The tile slides on this part of a wet saw while a blade cuts it from below. It must offer at least 300 x 300 mm, carry 100 N anywhere, and tilt to 45 degrees for mitres.

Heights count from its top, y from the blade's plane towards the motor, x from the middle. The blade, of 90 mm radius and 2.2 mm thick, has its axis at x = 43, height -56. A knife follows it up to x = 142. The tilt axis lies at y = -2.5, height -14, and the motor side rises; brackets for it join the underside at x = ±153 to ±167. A splash plate behind the blade has its rear face at y = 11.2 and its top at -3; a 12 mm finger must not pass beside it. Two measuring strips, 14 x 325 x 0.5 mm, lie at x = ±158, and a guide clamps on the edges. The saw stands in spray; 20,000 are made yearly.

A thin sheet with turned-down edges gives stiffness for little weight, so the table is 360 x 395 mm in 1.5 mm DC01. It is blanked with its slot, and one form die turns the 17 mm edges down. They stiffen the top and give the guide's clamps a flat to grip.

The slot runs from x = -42 to 145, past blade and knife. Across, it is lopsided: 3.5 mm on the side that sinks, 22.5 mm on the side that rises, because tilting carries that edge towards the blade. At 45 degrees its rounded edge is still over 5 mm from the rim.

So wide a slot would admit a finger. A lip along its rising side hangs down 17 mm and leaves 22.5 − 11.2 = 11.3 mm to the splash plate.

Two recesses, 0.6 mm deep, sink the measuring strips 0.1 mm below the top, so a tile cannot catch on them. The tilt brackets are welded on before powder coating, which then covers the welds.

The part in CadQuery (millimetres):

```python
"""Table. Top with four turned-down edges; the slot is wide on the motor side, where the blade passes when tilted."""

import cadquery as cq

SIDES = (-1, 1)
TABLE_T, TABLE_R, TABLE_X, TABLE_Y, SKIRT_H, SKIRT_CHAMFER = 1.5, 2, 180, (-137, 258), 17, 8
SLOT_X, SLOT_Y, SIDE_SKIRT_X = (-42, 145), (-3.5, 22.5), 173
RULE_T = 0.5
RULE_W = 14
RULE_X = 158
RULE_Y = (-124, 201)
RECESS_W, RECESS_L, RECESS_R, RECESS_H = RULE_W + 0.6, RULE_Y[1] - RULE_Y[0] + 0.6, 0.8, RULE_T + 0.1  # under the rules

relief, middle, half_y = 2 * TABLE_T + TABLE_R, sum(TABLE_Y) / 2, (TABLE_Y[1] - TABLE_Y[0]) / 2
outer_r = TABLE_R + TABLE_T


def channel(plane, half, reach):
    """U section: the web's outer face lies at z = 0, the legs' outer faces at +-half; it extends reach to both sides."""
    return (
        cq.Workplane(plane, origin=(0, middle, 0))
        .moveTo(-half, -SKIRT_H)
        .lineTo(-half, -outer_r)
        .tangentArcPoint((outer_r, outer_r))
        .lineTo(half - outer_r, 0)
        .tangentArcPoint((outer_r, -outer_r))
        .lineTo(half, -SKIRT_H)
        .lineTo(half - TABLE_T, -SKIRT_H)
        .lineTo(half - TABLE_T, -outer_r)
        .tangentArcPoint((-TABLE_R, TABLE_R))
        .lineTo(-half + outer_r, -TABLE_T)
        .tangentArcPoint((-TABLE_R, -TABLE_R))
        .lineTo(-half + TABLE_T, -SKIRT_H)
        .close()
        .extrude(reach, both=True)
    )


def emboss(length, width, height, r):
    """A bead with flanks of 45 degrees, standing on z = 0; its flat top has corners of radius r."""
    outline = cq.Sketch().rect(length + 2 * height, width + 2 * height).vertices().fillet(r + height)
    return cq.Workplane("XY").placeSketch(outline).extrude(height, taper=45)


table = channel("XZ", TABLE_X, half_y - relief).union(channel("YZ", half_y, SIDE_SKIRT_X))
table = table.edges("<Z").filter(lambda e: e.Length() < 2 * TABLE_T).chamfer(SKIRT_CHAMFER)

slot = (
    cq.Workplane("XY", origin=(SLOT_X[0], SLOT_Y[0], -TABLE_T))
    .box(SLOT_X[1] - SLOT_X[0], SLOT_Y[1] + relief - SLOT_Y[0], TABLE_T, centered=False)
    .edges("|Z")
    .fillet(0.7)
)
table = table.cut(slot)

# this lip keeps fingers from the blade when tilted
lip = (
    cq.Workplane("YZ", origin=(SLOT_X[0] + TABLE_T, 0, 0))
    .moveTo(SLOT_Y[1] + relief, 0)
    .lineTo(SLOT_Y[1] + outer_r, 0)
    .tangentArcPoint((-outer_r, -outer_r))
    .lineTo(SLOT_Y[1], -SKIRT_H)
    .lineTo(SLOT_Y[1] + TABLE_T, -SKIRT_H)
    .lineTo(SLOT_Y[1] + TABLE_T, -outer_r)
    .tangentArcPoint((TABLE_R, TABLE_R))
    .lineTo(SLOT_Y[1] + relief, -TABLE_T)
    .close()
    .extrude(SLOT_X[1] - SLOT_X[0] - 2 * TABLE_T)
)
table = table.union(lip)

# The rules lie sunk, so that a tile slides over them
recess = emboss(RECESS_W, RECESS_L, RECESS_H, RECESS_R).rotate((0, 0, 0), (1, 0, 0), 180)
for side in SIDES:
    sunk = recess.translate((side * RULE_X, sum(RULE_Y) / 2, 0))
    table = table.union(sunk.translate((0, 0, -TABLE_T))).cut(sunk)

result = table
```
